Between a water bath's steel case and its hot tank sits a collar. It carries the tank, sheds spilt water and hinges the cover. Datum: tank axis x = y = 0, bench z = 0, front −y.

Tank: 105 N full, rim near 100 °C. Rim 325 × 176, underside z = 197.2; walls below it 303 × 153. M4 studs with 5.5 mm flanges point down at (±150, ±75). A 5 mm sponge gasket under the rim needs 25 to 40% squeeze.

Case, with mains inside: top z = 171, x ±173, y −142 to 102. The top is open inside 20 mm flanges along the front and sides. Tapping screws, 3.5 mm, rise at (±157.5, ±63) through 6.8 mm slots in 1 mm sheet. A knob stands 12 mm out from the front.

Cover: two 5 mm pins with flats 3 mm apart, axis y = 97, z = 210, reaching from x = ±51 to ±64. They lift out near 65° open, flats upright, but stay captive shut and at 90°, where a lip on the cover must stop at y = 93.2, z = 188.5.

3,000 a year.

A rim near 100 °C would soften ABS, and mains parts lie below, so I mould the collar in flame-retardant polycarbonate with 3 mm walls.

Spacers 3.3 mm high stand on a raised seat and stop the rim there, which squeezes the gasket by (5 − 3.3) / 5 = 34%. The opening stays about 2 mm clear of the tank's wall. The front studs are 300 mm apart, so a beam 26 mm deep stiffens the seat between them. Five ribs rest the wide front deck on the case.

The skirt hangs 18 mm below the case's top. At the front it stands 18.5 mm out, so drips miss the knob. Spigots of 6 mm locate the collar in the case's slots.

Each hinge lug has a 5.4 mm bore under a 3.4 mm throat. The pins' flats pass only within about 6° of upright: 2.5 × sin(36.9° + 6°) = 1.7 mm, half the throat. At 90° the seat's rear wall stops the cover's lip. The bores lie across the mould's pull, so a slide from each end forms them.

The part in CadQuery (millimetres):

```python
"""Collar."""

import cadquery as cq
from math import radians, sqrt, tan

RIM_Z = 198
MOUTH_L = 302
MOUTH_W = 152
MOUTH_CORNER = 42
TANK_T = 0.8
GASKET_T = 5
GASKET_SQUEEZE = 0.34
RIM_STUDS = [(x, y) for x in (-150, 150) for y in (-75, 75)]
SHEET = 1
BODY_TOP = 171
BODY_X = 173
WALL, DRAFT = 3, 3
DECK_Z, DECK_X, DECK_FRONT, DECK_REAR, DECK_CUT = 183, 178, -156, 107, 20.5
SKIRT = [(DECK_Z, 0), (166.5, 1), (162.5, 4), (153, 4.5)]  # height, and how far it stands out there
SEAT_L, SEAT_W, SEAT_CORNER, SEAT_EDGE = 334, 187, 17, 4
SEAT_Z = RIM_Z - TANK_T - GASKET_T * (1 - GASKET_SQUEEZE)
OPENING_GAP, SPACER_D, STUD_HOLE = 2.5, 10, 6.5
COLLAR_SCREWS = [(x, y) for x in (-157.5, 157.5) for y in (-63, 63)]
SPIGOT_D = 6
RIB_T, RIB_PITCH, RIBS, BEAM_T, BEAM_H = 1.8, 60, 5, 2.2, 26
LUG_W, LUG_TOP, LUG_ROOT = 14, 216, 1.5
PIVOT_Y = 97
PIVOT_Z = 210
PIN_D = 5
PIN_FLATS = 3
PIN_PLAY = 0.4
LUG = [(DECK_Z, 51.5, 69), (PIVOT_Z, 52, 66.5), (LUG_TOP, 57, 66)]  # height, inner and outer x; the inner face slopes to lead in the cover's hinge leaf, which holds the pins
KEYHOLE = (2.7, 2.9, 20)  # radii and length of its drafted bore, from the leaf outward
THROAT_H = 3
LEAD_IN = 50
LEAF_W = 102


def octagon(x, front, rear, cut, out=0):
    """A rectangle with cut corners, grown by out."""
    x, front, rear, cut = x + out, front - out, rear + out, cut + out * (2 - sqrt(2))
    right = [(x - cut, front), (x, front + cut), (x, rear - cut), (x - cut, rear)]
    return cq.Sketch().polygon([*right, *[(-u, v) for u, v in reversed(right)], right[0]])


def rounded(length, width, corner, out=0):
    return cq.Sketch().rect(length + 2 * out, width + 2 * out).vertices().fillet(corner + out)


def lofted(sections):
    return cq.Workplane("XY").placeSketch(*sections).loft(ruled=True)


def cones(points, z, bottom, top, height):
    """Upright cones that stand on height z."""
    cone = cq.Solid.makeCone(bottom, top, height)
    return cq.Workplane("XY", origin=(0, 0, z)).pushPoints(points).eachpoint(lambda loc: cone.moved(loc), True)


def level(z):
    return lambda e: all(abs(e.positionAt(u).z - z) < 1e-4 for u in (0, 0.5, 1))


def collar_form(inset):
    """The collar as a solid, or with inset the room inside it."""
    deck, seat = DECK_Z - inset, SEAT_Z - inset
    at_bottom = level(SKIRT[-1][0])
    form = lofted(
        [
            octagon(DECK_X, DECK_FRONT, DECK_REAR, DECK_CUT, out - inset).moved(cq.Location((0, 0, z - drop * inset)))
            for (z, out), drop in zip(SKIRT, (1, 1 / 3, 1 / 3, 0))
        ]
    )
    form = form.edges().filter(lambda e: not at_bottom(e)).fillet(1 if inset else 2)
    form = form.union(
        cq.Workplane("XY", origin=(0, 0, deck))
        .placeSketch(rounded(SEAT_L, SEAT_W, SEAT_CORNER, -inset))
        .extrude(seat - deck, taper=DRAFT)
    )
    form = form.edges().filter(level(seat)).fillet(SEAT_EDGE - inset)
    if not inset:
        seat_root = form.faces("|Z").faces(">Z[1]").val().innerWires()[0].Edges()
        form = form.newObject(seat_root).fillet(2)
    rows = [(deck, *LUG[0][1:]), (PIVOT_Z - PIN_D / 2 - inset, *LUG[1][1:])] if inset else LUG
    for s in (-1, 1):
        form = form.union(
            lofted(
                [
                    rounded(outer - inner, LUG_W, WALL + 1, -inset - (z - deck) * tan(radians(1))).moved(
                        cq.Location((s * (inner + outer) / 2, PIVOT_Y, z))
                    )
                    for z, inner, outer in rows
                ]
            )
        )
    if not inset:
        form = form.edges().filter(level(LUG_TOP)).fillet(1)
        form = (
            form.faces()
            .filter(lambda f: SEAT_Z + 1 < f.Center().z < PIVOT_Z)
            .edges()
            .filter(lambda e: DECK_Z - 1 < e.Center().z < SEAT_Z + 1)
            .fillet(LUG_ROOT)
        )
    return form


collar = collar_form(0).cut(collar_form(WALL))
collar = collar.cut(
    lofted(
        [
            rounded(MOUTH_L, MOUTH_W, MOUTH_CORNER, OPENING_GAP + rise * tan(radians(DRAFT))).moved(
                cq.Location((0, 0, SEAT_Z - WALL + rise))
            )
            for rise in (0, WALL)
        ]
    )
)
collar = (
    collar.union(cones(RIM_STUDS, SEAT_Z, SPACER_D / 2, SPACER_D / 2 - 0.2, RIM_Z - TANK_T - SEAT_Z))
    .cut(cones(RIM_STUDS, SEAT_Z, STUD_HOLE / 2 - 0.1, STUD_HOLE / 2, RIM_Z - SEAT_Z))
    .cut(cq.Workplane("XY", origin=(0, 0, SEAT_Z)).pushPoints(RIM_STUDS).circle(2.5).extrude(-WALL))
)

# bosses with spigots
collar = (
    collar.union(cones(COLLAR_SCREWS, BODY_TOP, 4.4, 4.6, SEAT_Z - 2 - BODY_TOP))
    .union(cones(COLLAR_SCREWS, BODY_TOP - SHEET, SPIGOT_D / 2 - 0.4, SPIGOT_D / 2, SHEET))
    .cut(cones(COLLAR_SCREWS, BODY_TOP - SHEET, 1.55, 1.35, SEAT_Z - WALL - BODY_TOP + SHEET))
)

# ribs that carry the deck on the case's front flange
front, beam = DECK_FRONT + WALL / 2, (WALL - SEAT_W) / 2
collar = collar.union(
    cq.Workplane("XY", origin=(0, (front + beam) / 2, DECK_Z - 2))
    .rarray(RIB_PITCH, 1, RIBS, 1)
    .rect(RIB_T, beam - front)
    .extrude(-(DECK_Z - 2 - BODY_TOP), taper=1)
)

# a beam that keeps the gasket squeezed between the studs
collar = collar.union(
    cq.Workplane("XY", origin=(0, beam, DECK_Z - 2))
    .rect(SEAT_L - 2 * SEAT_CORNER, BEAM_T)
    .extrude(-BEAM_H, taper=0.6)
)

# keyholes for the pivot pins, under a V that leads them in
throat, rise = (PIN_FLATS + PIN_PLAY) / 2, LUG_TOP - PIVOT_Z
right = [(throat, 0), (throat, THROAT_H), (throat + rise * tan(radians(LEAD_IN)), THROAT_H + rise)]
collar = collar.cut(
    cq.Workplane("YZ", origin=(0, PIVOT_Y, PIVOT_Z))
    .polyline([*right, *[(-u, v) for u, v in reversed(right)]])
    .close()
    .extrude(BODY_X, both=True)
)
for s in (-1, 1):
    bore = cq.Solid.makeCone(*KEYHOLE, pnt=cq.Vector(s * LEAF_W / 2, PIVOT_Y, PIVOT_Z), dir=cq.Vector(s, 0, 0))
    collar = collar.cut(cq.Workplane(obj=bore))

result = collar
```
